A welding torch has a plain cylindrical body, 32 mm across and free over 31 mm of its length. Design the fixed half of the clamp that holds it to a robot's tool arm. From the torch's axis, the arm's flat end face is 30 mm away, 30 mm wide and 29 mm high, with two M5 threads 7 mm either side of the torch's axis. They lie 11 mm from the face's front edge, toward the nozzle, and 18 mm from its rear edge. The loose half of the clamp brings two M5 screws, 23 mm either side of the axis, which end 13 mm past the axis plane. The torch weighs 1 kg, and its hose can tug with 100 N at 146 mm behind the clamp. Spatter and heat are normal there. Make 800 a year.

The torch must be exchanged without taking this half off the arm, so the saddle has its own screws, hidden behind the torch. It is milled from 6061-T6 to its outline, then stood up and drilled, and turned over for two dowel holes in its back.

It is 28 mm long, which fits the 31 mm of free body, and 60 mm wide. With the screws at mid-length, its front end stands 3 mm over the arm's edge, which does no harm. The back corners are cut off by 15 mm, so the back face is 30 mm wide like the arm. The half bore stops 0.5 mm short of the axis plane; the clamp can then close on the torch before the halves touch.

The two arm screws enter through the bore. Their 10 mm counterbores leave a 7 mm web, and the heads end 2 mm below the torch. A sideways 100 N tug makes 14.6 Nm, or 1.0 kN of shear at each screw, about what an M5's friction holds. Friction alone would leave no margin, and a slip would swing the nozzle off the seam. So two dowels, 4 mm thick and 10 mm long, take the tug with 0.7 kN apiece. They sit 10 mm either side of the axis and 9 mm behind the screws, pressed into the arm with 5 mm standing out, and this half slides onto them. Its holes are 5.5 mm deep, so that the dowels don't hold the faces apart. The arm's designer is asked for two reamed holes to match, 4 mm wide and 5.5 mm deep. The pinned joint still needs a test.

The threads for the loose half are 14.5 mm deep, with 4.5 mm of metal between them and the bore.

The model, in CadQuery:

```python
"""Clamp saddle."""

import math
import cadquery as cq

TORCH_ARM_W = 30
TORCH_D = 32
CLAMP_W = 60
CLAMP_H = 28
CLAMP_BACK = 30
CLAMP_GAP = 1
CLAMP_SCREW_Y = 23
SADDLE_SCREW_Y = 7
SADDLE_CORNER = (CLAMP_W - TORCH_ARM_W) / 2
SCREW_D = 5
PITCH = 0.8
CLEAR = 5.5


def blind_hole(d, depth, pilot, pilot_depth):
    """Cutter for a tapped or reamed hole, with its mouth at the origin and its drill tip down -z."""
    return (
        cq.Workplane("XZ")
        .polyline([
            (0, 0),
            (d / 2, 0),
            (d / 2, -depth),
            (pilot / 2, -depth),
            (pilot / 2, -pilot_depth),
            (0, -pilot_depth - pilot * 0.18),
        ])
        .close()
        .revolve(360, (0, 0, 0), (0, 1, 0))
        .val()
    )


SADDLE_SCREWS = ((-SADDLE_SCREW_Y, 0), (SADDLE_SCREW_Y, 0))
SADDLE_PINS = ((-10, -9), (10, -9))  # behind the screws, toward the hose; they keep the saddle from turning on the arm
CLAMP_SCREWS = ((-CLAMP_SCREW_Y, 0), (CLAMP_SCREW_Y, 0))
SADDLE_WEB, CAP_WEB = 7, 12

# One half of the torch clamp
torch = cq.Workplane("XY").circle(TORCH_D / 2).extrude(CLAMP_H / 2, both=True)
body = (
    cq.Workplane("XY", origin=(-CLAMP_BACK, 0, 0))
    .box(CLAMP_BACK - CLAMP_GAP / 2, CLAMP_W, CLAMP_H, centered=(False, True, True))
    .edges("|Z and <X")
    .chamfer(SADDLE_CORNER)
    .cut(torch)
)

# Saddle screws
body = (
    body.copyWorkplane(cq.Workplane("YZ", origin=(-10, 0, 0)))
    .pushPoints(SADDLE_SCREWS)
    .cboreHole(CLEAR, 10, CLAMP_BACK - 10 - SADDLE_WEB, CLAMP_BACK - 10)
)

# Clamp screws
tap_depth = math.ceil(2 * (25 - CAP_WEB + 1.5 * PITCH)) / 2
tap = blind_hole(SCREW_D, tap_depth, SCREW_D - PITCH, tap_depth + 2 * PITCH)
clamp_screws = (
    cq.Workplane("YZ", origin=(-CLAMP_GAP / 2, 0, 0))
    .pushPoints(CLAMP_SCREWS)
    .eachpoint(lambda loc: tap.moved(loc), True)
)

# Dowel holes
ream = blind_hole(4, 5.5, 4 - 0.2, 5.5 + 1)
dowel_holes = (
    cq.Workplane(cq.Plane(origin=(-CLAMP_BACK, 0, 0), xDir=(0, -1, 0), normal=(-1, 0, 0)))
    .pushPoints(SADDLE_PINS)
    .eachpoint(lambda loc: ream.moved(loc), True)
)

result = body.cut(clamp_screws).cut(dowel_holes)
```
